Design the deck of a small quadcopter, 300 a year. From its centre, with y toward the tail, four arm roots are clamped under it by M3 screws at (±10, ±10) and (±10, ±24.3) mm. Spacers 5 mm across stand on top at (±10, ±24.3), (±10.5, −67.2) and (±6.8, 64.7). Flight boards need M3 press nuts (4.2 mm hole, 4.4 mm of material round the axis) at (±10, ±10) and (±15.25, ±15.25). A transmitter takes M3 screws at (±10, 35.6) and (±10, 55.6). A 19 mm wide camera pivots 10.3 mm above the deck, between y = −61 and −55, and its corner swings 11.2 mm. Propeller discs of 65 mm radius turn about (±88.6, ±73.3). A crash puts 100 N on a motor. The limit is 12 g, and the workshop cannot cut carbon or glass sheet.

One flat plate locates everything, so it is routed from 2 mm sheet with all holes cut in one setting. Phenolic laminate keeps it under 12 g; aluminium is twice as dense and would not. The price is strength: I expect phenolic to give from about 60 N at a motor, so a deck that must survive the knock has to be carbon, cut elsewhere.

The plate is about 45 mm wide over the arm roots, which leaves 4.46 mm from the outer nuts' axes to the edge. It narrows toward nose and tail to stay clear of the propellers. Slanted windows beside a 3.8 mm spine save mass and stop short of the screws and nuts. Those at the transmitter are narrower, leaving webs of 1.8 mm at its holes. The camera's corner would strike the deck by 0.9 mm, so a relief 1 mm deep and 20 mm wide lies under it.

The part in build123d (millimetres):

```python
"""Main plate. The deck from nose to tail, which carries camera, stack and transmitter. The bay is at +z."""

import math
from build123d import *

SMALL_STACK = 20  # standard 20 x 20 flight stack, M3
LARGE_STACK = 30.5  # standard 30.5 x 30.5 flight stack, M3
VTX_SQUARE, VTX_Y = 20, 45.6  # standard 20 x 20 video transmitter; a board of 30 x 30 clears the spacers
MIDDLE_POST = (10, 24.3)
NOSE_POST = (10.5, -67.2)
TAIL_POST = (6.8, 64.7)
M3_CLEAR = 3.2
PLATE_T = 2
WAIST = (19, 0, 36)
CLAMP_FLANK = [(22.6, 12, 1), (17.9, 19.4, 40)]  # NUT_LAND_R from the press nuts of the large stack
FANG = [(11, -78, 0.5), (15.4, -68.5, 18)]
TAIL_POINT = [(10, 66.8, 8), (6.8, 71, 0.6), (3.2, 65.7, 3)]
CLAMP_SIDE = [*[(x, -y, r) for x, y, r in CLAMP_FLANK[::-1]], WAIST, *CLAMP_FLANK]
MAIN_HALF = [(0, -68.6, 18), (6.6, -69.9, 2.5), *FANG, (12.6, -48, 110), (13, -27, 8), *CLAMP_SIDE,
             (13, 27, 8), (13.8, 37.6, 5), (11.4, 41.4, 6), (11.4, 50.2, 6), (14.3, 55.6, 4.5), (11.1, 60.8, 10), *TAIL_POINT]
SPINE_W = 3.8
WINDOW_FIRST, WINDOW_PITCH = 52.6, 9.65  # rear corner at the spine
WINDOW_W, WINDOW_WIDENS = 5.4, 0.3  # the first one, and more for each row
WINDOW_L, WINDOW_LENGTHENS = 6.3, 0.12
WINDOW_SLANT = 46
WINDOW_R = 0.8
BOTTOM_ROWS = (4, 5, 6, 7)
MAIN_ROWS = (*BOTTOM_ROWS, 9, 10, 11)
LAND_R, NUT_LAND_R = 3.9, 4.4  # laminate that a window leaves round a clamp screw and a press nut
VTX_ROWS, VTX_LAND = (0, 1, 2), 3.4  # these rows stop short of the transmitter's screws, since full width would leave a web of 0.5 there, which chips in routing
NUT_HOLE = 4.2
RELIEF_W, RELIEF_R = 20, 0.8
MAIN_RELIEF = (-59.6, -53.8, 1)  # front, rear and depth


def pair(x, y):
    return [(x, y), (-x, y)]


def four(x, y):
    return [(x, y), (-x, y), (-x, -y), (x, -y)]


INNER_SCREWS = four(SMALL_STACK / 2, SMALL_STACK / 2)
STACK_HOLES = four(LARGE_STACK / 2, LARGE_STACK / 2)
MIDDLE_POSTS = four(*MIDDLE_POST)
END_POSTS = pair(*NOSE_POST) + pair(*TAIL_POST)
VTX_HOLES = [(x, VTX_Y + y) for x, y in four(VTX_SQUARE / 2, VTX_SQUARE / 2)]


def profile(corners):
    """A face through corners (x, y, radius)."""
    with BuildSketch(mode=Mode.PRIVATE) as sketch:
        Polygon(*[c[:2] for c in corners], align=None)
        for x, y, radius in corners:
            if radius:
                fillet(sketch.vertices().sort_by_distance((x, y, 0))[0], radius)
    return sketch.sketch


def whole(half):
    """Both sides of a plate's outline."""
    return half + [(-x, y, r) for x, y, r in half[::-1] if x]


def windows(rows, screws=(), nuts=(), widest=math.inf):
    """The chevron windows of these rows, kept clear of the screws, with the round corners that a cutter leaves."""
    with BuildSketch(mode=Mode.PRIVATE) as sketch:
        for row in rows:
            x, y = SPINE_W / 2, WINDOW_FIRST - row * WINDOW_PITCH
            width, length = min(WINDOW_W + row * WINDOW_WIDENS, widest), WINDOW_L + row * WINDOW_LENGTHENS
            rise = width * math.tan(math.radians(WINDOW_SLANT))
            Polygon((x, y), (x, y - length), (x + width, y + rise - length), (x + width, y + rise), align=None)
        offset(amount=-WINDOW_R, mode=Mode.REPLACE)
        for places, land in ((screws, LAND_R), (nuts, NUT_LAND_R)):
            if places:
                with Locations(*places):
                    Circle(land + WINDOW_R, mode=Mode.SUBTRACT)
        offset(amount=WINDOW_R, mode=Mode.REPLACE)
        mirror(about=Plane.YZ)
    return sketch.sketch


def relief(front, rear):
    """The outline of a shallow pocket for the camera's corners, on a plate's bay side."""
    with BuildSketch(Plane.XY.offset(PLATE_T), mode=Mode.PRIVATE) as sketch:
        with Locations((0, (front + rear) / 2)):
            RectangleRounded(RELIEF_W, rear - front, RELIEF_R)
    return sketch.sketch


front, rear, depth = MAIN_RELIEF
with BuildPart() as plate:
    extrude(profile(whole(MAIN_HALF)), PLATE_T, dir=(0, 0, 1))
    extrude(windows(MAIN_ROWS, MIDDLE_POSTS, INNER_SCREWS), PLATE_T, dir=(0, 0, 1), mode=Mode.SUBTRACT)
    extrude(windows(VTX_ROWS, MIDDLE_POSTS, widest=(VTX_SQUARE - SPINE_W) / 2 - VTX_LAND), PLATE_T, dir=(0, 0, 1), mode=Mode.SUBTRACT)
    extrude(relief(front, rear), depth, dir=(0, 0, -1), mode=Mode.SUBTRACT)
    with Locations(*MIDDLE_POSTS, *END_POSTS, *VTX_HOLES):
        Hole(M3_CLEAR / 2)
    with Locations(*INNER_SCREWS, *STACK_HOLES):
        Hole(NUT_HOLE / 2)

result = plate.part
```
